Holds one slotted photo sensor beside a linear actuator, so that a flag on the slider passes through its slot.

Datum: the face of the track that it clamps to, y = 0, outward positive; machine bed z = 0 (mm).

- Track: two M3 screws, 30 apart, at z 25. The track's face spans z 17 to 33.
- Flag: a blade 2 thick, centred at y 18.5, with its lower edge at z 22.
- Sensor: base 38 × 24, with the slot along its middle, the slot's floor 9 above the base and the prongs' tops at 23. Two M3 screws, 13 apart across the slot, sit 13.5 from the sensor's middle at one end only.
- The plug may have to point either way along the actuator.
- It must stay off the bed and within y 35.
- 1,600 a year, one in four as a spare.

The sensor lies flat with its slot up, and the track's face is upright, so an angle joins them. It is laser cut from 3 mm DC01 and bent once. That thickness takes M3 threads directly, so no loose nuts are needed.

The foot's underside is at z 1, clear of the bed. The sensor then stands on z 4, with its slot's floor at 13 and its prongs up to 27, so the blade dips 5 into the slot and stays 9 off the floor. The foot reaches 31 out, just past the sensor's edge at 30.5. The bend's inside radius of 3 ends at y 6, and the sensor starts at 6.5, so it sits flat.

Four tapped holes, two at each end, let the sensor be turned round for its plug. The upright leg is 40 long and 29.5 high, with two 3.4 holes at z 25.

CAD program (build123d, mm):

```python
"""Sensor bracket. Takes the sensor either way round; y = 0 lies on the track's face, with outward negative, and z = 0 is the bracket's underside, 1 above the machine bed."""

from build123d import *

CLEAR = {3: 3.4, 4: 4.5, 5: 5.5}  # clearance holes
SENSOR_Z = 25
HOLDER_T, HOLDER_L, HOLDER_H, HOLDER_REACH, HOLDER_HOLES, HOLDER_Z, HOLDER_CORNER = 3, 40, 29.5, 31, 30, 1, 1.5
SENSOR_Y = 18.5
SENSOR_HOLES = (-13.5, 13)  # x, and their spacing across
SIDES = (1, -1)


def at(point, normal):
    """The place of a hole's mouth or a screw's head."""
    return Plane(origin=point, z_dir=normal).location


def across(x):
    """The sketch plane across the axis at x, in y and z."""
    return Plane.YZ.offset(x)


def bent_strip(corners, radii, t):
    """The section of a bent sheet: its middle line through the corners, with these inside radii."""
    with BuildSketch() as section:
        with BuildLine():
            FilletPolyline(*corners, radius=[r + t / 2 for r in radii])
        trace(line_width=t)
    return section.sketch


HOLDER_TAPS = [(way * SENSOR_HOLES[0], -SENSOR_Y + s * SENSOR_HOLES[1] / 2) for way in SIDES for s in SIDES]

mid = HOLDER_T / 2
with BuildPart() as holder:
    with BuildSketch(across(0)):
        add(bent_strip([(-mid, HOLDER_H), (-mid, mid), (-HOLDER_REACH, mid)], [HOLDER_T], HOLDER_T))
    extrude(amount=HOLDER_L / 2, both=True)
    fillet(holder.edges().filter_by(Axis.Z).group_by(Axis.Y)[0] + holder.edges().filter_by(Axis.Y).group_by(Axis.Z)[-1], HOLDER_CORNER)
    with Locations(*[at((s * HOLDER_HOLES / 2, 0, SENSOR_Z - HOLDER_Z), (0, 1, 0)) for s in SIDES]):
        Hole(CLEAR[3] / 2)
    with Locations(*HOLDER_TAPS):
        Hole(3 / 2)

result = holder.part
```
